Design the part that carries an 8 mm spray hose under the inner end of a drone's arm, a 40 mm aluminium tube. The hose has to run parallel to the tube with its axis 40 mm below the tube's, so that it passes under a folding joint further out. The part can be slid on over the tube's end at assembly, has 14 mm of tube length to itself, and must not creep along or turn when the hose is tugged by hand. Wet chemicals and sun reach it; 3,000 are wanted a year.

One screw should grip both tube and hose. That leads to a figure of eight: a 40 mm ring above, an 8 mm ring below and a neck between them. A 1.2 mm slit joins the two bores through the neck. A 2.9 mm thread-forming screw across it, 28 mm below the tube's axis, draws both rings tight.

Glass-filled nylon is springy enough to close and stiff enough to hold. At 3,000 a year it is moulded in one piece, and the screw hole is drilled afterwards, which saves a slide in the tool.

The band is 2.5 mm thick round the tube, 2 mm round the hose and 9 mm wide. On one side the neck grows into a boss 8.9 mm long from the slit, so the screw has deep thread in the plastic. The faces and bores taper by half a degree from the middle, where the mould parts.

CAD program (CadQuery, mm):

```python
"""Root hose clip."""

import math
import cadquery as cq


def tan(angle):
    return math.tan(math.radians(angle))


BORE_DRAFT = 0.5
PILOT = 2.4  # for 2.9 thread-forming screws
ROOT_D = 40
HOSE_CLIP_W = 9
HOSE_Z = -40
HOSE_SCREW_Z = -28
HOSE_NECK = 4
HOSE_BOSS = 9.5
HOSE_D = 8


def disc(z, r, w, lean):
    """A disc about the arm's direction, w to each side; its rim leans in by that angle."""
    rim = r - w * tan(lean)
    return (
        cq.Workplane("XZ", origin=(0, 0, z))
        .polyline([(-w, 0), (w, 0), (w, rim), (0, r), (-w, rim)])
        .close()
        .revolve(360, (0, 0), (1, 0))
    )


def web(y, w, lean):
    """A web from the hose to the root, y and w to each side; its sides lean in by that angle."""
    end = y - w * tan(lean)
    return (
        cq.Workplane("XY", origin=(0, 0, HOSE_Z))
        .polyline([(-w, -end), (0, -y), (w, -end), (w, end), (0, y), (-w, end)])
        .close()
        .extrude(-HOSE_Z)
    )


d = ROOT_D

boss = (
    cq.Workplane("YZ", origin=(0, -HOSE_BOSS / 2, HOSE_SCREW_Z))
    .sketch()
    .rect(HOSE_BOSS, 2 * 2.9)
    .vertices()
    .fillet(1)
    .finalize()
    .extrude(HOSE_CLIP_W / 2, both=True, taper=BORE_DRAFT)
)

clip = (
    disc(0, d / 2 + 2.5, HOSE_CLIP_W / 2, BORE_DRAFT)
    .union(web(HOSE_NECK, HOSE_CLIP_W / 2, BORE_DRAFT))
    .union(boss)
    .union(disc(HOSE_Z, HOSE_D / 2 + 2, HOSE_CLIP_W / 2, BORE_DRAFT))
    .cut(disc(0, d / 2, HOSE_CLIP_W, -BORE_DRAFT))
    .cut(disc(HOSE_Z, HOSE_D / 2, HOSE_CLIP_W, -BORE_DRAFT))
    .cut(web(0.6, HOSE_CLIP_W, -BORE_DRAFT))
)

clearance = (
    cq.Workplane("XZ", origin=(0, HOSE_NECK, HOSE_SCREW_Z))
    .circle(3.1 / 2)
    .extrude(HOSE_NECK - 0.5)
)
pilot = (
    cq.Workplane("XZ", origin=(0, 0, HOSE_SCREW_Z))
    .circle(PILOT / 2)
    .extrude(HOSE_BOSS + 1)
)

result = clip.cut(clearance).cut(pilot)
```
